We need the motor shaft for the last joint of a robot's wrist. It runs at up to 4,600 rpm, with a peak torque of 1.6 N m. Heights are from the back face of the reducer's input, upward:

- Reducer input, below 0: a 20.04 mm socket, 21 deep, with a flat 9.32 mm from the axis that starts 3 mm in. The shaft is held down on the input's face.
- Motor rotor, 6 to 20: a ring with a 26 mm bore, bonded on from below.
- Brake hub, 27 to 42.9: a 22.04 mm bore with a flat 10.22 mm from the axis. It must slide.
- Encoder hub, 43 to 52: a 20 mm bore, pressed on.
- Ball bearing 6704 (20 × 27 × 4), 52 to 56: pressed on.

A 15 mm tube with cables stands inside the shaft and must not touch it. We build 150 robots a year.

Every part has to thread on from one end or the other, so the diameters fall away from a single collar. It is 29 mm across and 3 thick, and the rotor is pushed up against it. Below it is the 26 mm rotor seat, whose end rests on the reducer's input, then a 20 mm end that goes 20 mm into the socket. Above it come 22 mm for the brake and 20 mm for encoder and bearing. The step from 22 to 20 stops the encoder's hub, which in turn shuts the brake's hub in, with 0.1 mm to slide.

The bore is 16 mm right through, 0.5 mm clear of the tube all round. That leaves a 2 mm wall at the 20 mm ends, and 1.3 mm behind the lower flat. At 1.6 N m the full ring sees only about 1.7 MPa, so thin is fine.

I turn it from C45 and mill both flats. They carry the torque without keys, for which the wall has no depth. The encoder and bearing seat is ground to k5.

CAD program (FreeCAD, mm):

```python
"""Rotor shaft. z = 0 is the wrist's pitch axis; the back face of the reducer's input lies at z = -88."""

import math
import FreeCAD as App
import Part
from FreeCAD import Vector


def both(size, middle=0):
    return middle - size, middle + size


LEAD = 0.5  # lead-in of seats and spigots
FIT = 0.04  # play of a pilot, taken off the shaft
PRESS = 0.01  # one ring of a thin bearing is so tight (k5 or M6)
J6_GEAR_REAR = (70, 14)
J6_SEAT_Z, STATOR_Z, BRAKE_Z, ENCODER_Z, J6_BEARING_Z = -102, -68, -46, -37, -32  # the upper face of each
ROTOR = (37, 26, 14)
BRAKE = (46, 16)
ENCODER = (40, 9)
SHAFT_D, SHAFT_BORE, SHAFT_FLAT, SHAFT_COLLAR, SHAFT_END_Z = 20, 16, 9.3, (29, 3), -108
BRAKE_SEAT_D, BRAKE_FLAT, DISC_SEAT_Z = 22, 10.2, ENCODER_Z - ENCODER[1] + 1  # the encoder's hub is pressed on against this seat's end, and shuts the brake's in


def turned(profile):
    """Revolves a profile of (diameter, height) about the z axis."""
    points = [Vector(d / 2, 0, z) for d, z in profile]
    half = Part.Face(Part.makePolygon(points + points[:1]))
    return half.revolve(Vector(0, 0, 0), Vector(0, 0, 1), 360)


def block(xs, ys, zs):
    """A block between limits."""
    return Part.makeBox(abs(xs[1] - xs[0]), abs(ys[1] - ys[0]), abs(zs[1] - zs[0]), Vector(min(xs), min(ys), min(zs)))


def spigot(d, start, end):
    """A cylinder from start to end, with its lead-in at the end."""
    return [(d, start), (d, end - math.copysign(LEAD, end - start)), (d - 2 * LEAD, end)][::1 if end > start else -1]


def rotor_shaft_profile():
    hub_end, collar = J6_SEAT_Z + J6_GEAR_REAR[1], STATOR_Z + SHAFT_COLLAR[1]
    return ([*spigot(SHAFT_D, hub_end, SHAFT_END_Z), *spigot(ROTOR[1] - FIT, STATOR_Z, hub_end), (SHAFT_COLLAR[0], STATOR_Z), (SHAFT_COLLAR[0], collar),
             *spigot(BRAKE_SEAT_D, collar, DISC_SEAT_Z), *spigot(SHAFT_D + PRESS, DISC_SEAT_Z, J6_BEARING_Z)], [(SHAFT_BORE, SHAFT_END_Z), (SHAFT_BORE, J6_BEARING_Z)])


def shaft_flats():
    """Height, shoulder and free end of the flats that drive the reducer and the brake."""
    return [(SHAFT_FLAT, J6_SEAT_Z + J6_GEAR_REAR[1] - 2, SHAFT_END_Z), (BRAKE_FLAT, BRAKE_Z - BRAKE[1] + 1, DISC_SEAT_Z)]


outside, inside = rotor_shaft_profile()
shaft = turned([*outside, *inside[::-1]])
for height, *zs in shaft_flats():
    shaft = shaft.cut(block((height, SHAFT_D), both(SHAFT_D), zs))

result = shaft
Part.show(result)
```
